All the thrust of a slide's ball screw ends in this part: up to 1,244 N either way with the motor stalled. Take z = 0 at its foot, y = 0 on the screw and x = 0 at its motor-side face.

The screw's axis is at z 25.8. It runs in two sealed angular-contact bearings, 10 x 22 x 6, mounted back to back. Their outer faces must be 14 mm apart, between the screw's shoulder and its lock nut. This part may touch neither the inner rings, 13.8 across, nor the seals, which reach out to 17.8.

The plate stands on a milled pad 80 wide and 15 long on the bed. From below, at x 7, come two M5 screws at y ±20, entering 9.8 mm, and two 3 mm dowels at y ±36.5, standing out 4 mm. Loads bolted to the table sweep past at z 41.3.

Dry indoor use; 1,000 a year.

With 14 mm over two 6 mm bearings, a 2 mm rib is left between them, and it takes the thrust both ways. In shear it sees 1,244 / (π x 22 x 2) = 9 MPa, which 6061-T6 bears easily. The rib is bored to 19 mm, so it touches the outer rings only.

The seats are 21.99 mm, a light press fit, bored from both faces. Each bearing ends flush with the plate, which is therefore 14 mm thick.

The foot is the weak place. Thrust at 25.8 mm gives 32 N m, and the foot reaches only 6.5 mm beyond the screws, so each screw sees 2.5 kN. I tap the M5 holes 12 mm deep to use all of the screw that enters. The slip-fit dowel holes, set wide apart, square the plate to the bed.

It is milled from plate and black anodised. The top, at 39.3 mm, stays 2 mm below passing loads.

CAD program (OpenSCAD, mm):

```openscad
// Bearing plate. It stands on z = 0, the base's pad; two dowels square it to the rails.

$fn = 96;

WIDTH = 80;
AXIS_Z = 45.5;
CORNER_R = 1;
EDGE_BREAK = 0.5;
LEAD_IN = 0.3;
DRILL_ANGLE = 140;
BASE_H = 20;
CELL = 20;
PAD_DEPTH = 0.3;
PAD_Z = BASE_H - PAD_DEPTH;
DOWEL_D = 3;
DOWEL_SLIP = 0.02;
DOWEL_OUT = 4;  // how far a dowel stands out of the base
DOWEL_SPARE = 1.5;  // hole beyond the dowel's end
DOWEL_Y = 36.5;  // in the pad, through the base's upper corners
SUPPORT_T = 14;
PLATE_TOP = 59;  // like AXIS_Z, above the base's underside
RIB_BORE = 19;  // the rib between the two bearings touches their outer rings only
SUPPORT_SCREW = 5;
SUPPORT_PITCH = 0.8;
SUPPORT_TAP_DEPTH = 12;
BEARING_D = 22;
BEARING_W = 6;
FIXED_SEAT = BEARING_D - 0.01;  // M7, a light press fit
SIDES = [-1, 1];
SUPPORT_MID = SUPPORT_T / 2;
EPS = 0.01;


// Places at the point (y, z) of a face across the stage that looks along way, 1 or -1.
module facing(way, x, y, z) {
    translate([x, y, z]) rotate([0, way * 90, 0]) children();
}

module underside(x, y) {
    translate([x, y, 0]) rotate([180, 0, 0]) children();
}

function point_length(d) = d / 2 / tan(DRILL_ANGLE / 2);

// A hole down from z = 0 with a lead-in; flat-bottomed or through unless it has a point.
module bore(d, depth, chamfer_size = LEAD_IN, point = 0) {
    rotate_extrude()
        polygon([
            [0, EPS],
            [d / 2 + chamfer_size + EPS, EPS],
            [d / 2, -chamfer_size],
            [d / 2, -depth],
            [0, -depth - point]
        ]);
}

// A blind hole that ends in the drill's point.
module drilled(d, depth) {
    bore(d, depth, point = point_length(d));
}

module tapped(d, pitch, depth) {
    drilled(d - pitch, depth + 3 * pitch);
    bore(d, depth);
}

// A plate across the stage, from x = 0 to its thickness.
module plate_blank(bottom, top, thickness) {
    hull()
        for (inset = [0, EDGE_BREAK])
            translate([EDGE_BREAK - inset, 0, 0])
                rotate([90, 0, 90])
                    linear_extrude(thickness - 2 * (EDGE_BREAK - inset))
                        offset(r = CORNER_R - inset)
                            translate([-WIDTH / 2 + CORNER_R, bottom + CORNER_R])
                                square([WIDTH - 2 * CORNER_R, top - bottom - 2 * CORNER_R]);
}


difference() {
    plate_blank(0, PLATE_TOP - PAD_Z, SUPPORT_T);

    facing(-1, 0, 0, AXIS_Z - PAD_Z) bore(FIXED_SEAT, BEARING_W);
    facing(1, SUPPORT_T, 0, AXIS_Z - PAD_Z) {
        bore(FIXED_SEAT, BEARING_W);
        bore(RIB_BORE, SUPPORT_T, 0);
    }

    for (side = SIDES) {
        underside(SUPPORT_MID, side * CELL)
            tapped(SUPPORT_SCREW, SUPPORT_PITCH, SUPPORT_TAP_DEPTH);
        underside(SUPPORT_MID, side * DOWEL_Y)
            drilled(DOWEL_D + DOWEL_SLIP, DOWEL_OUT + DOWEL_SPARE);
    }
}
```
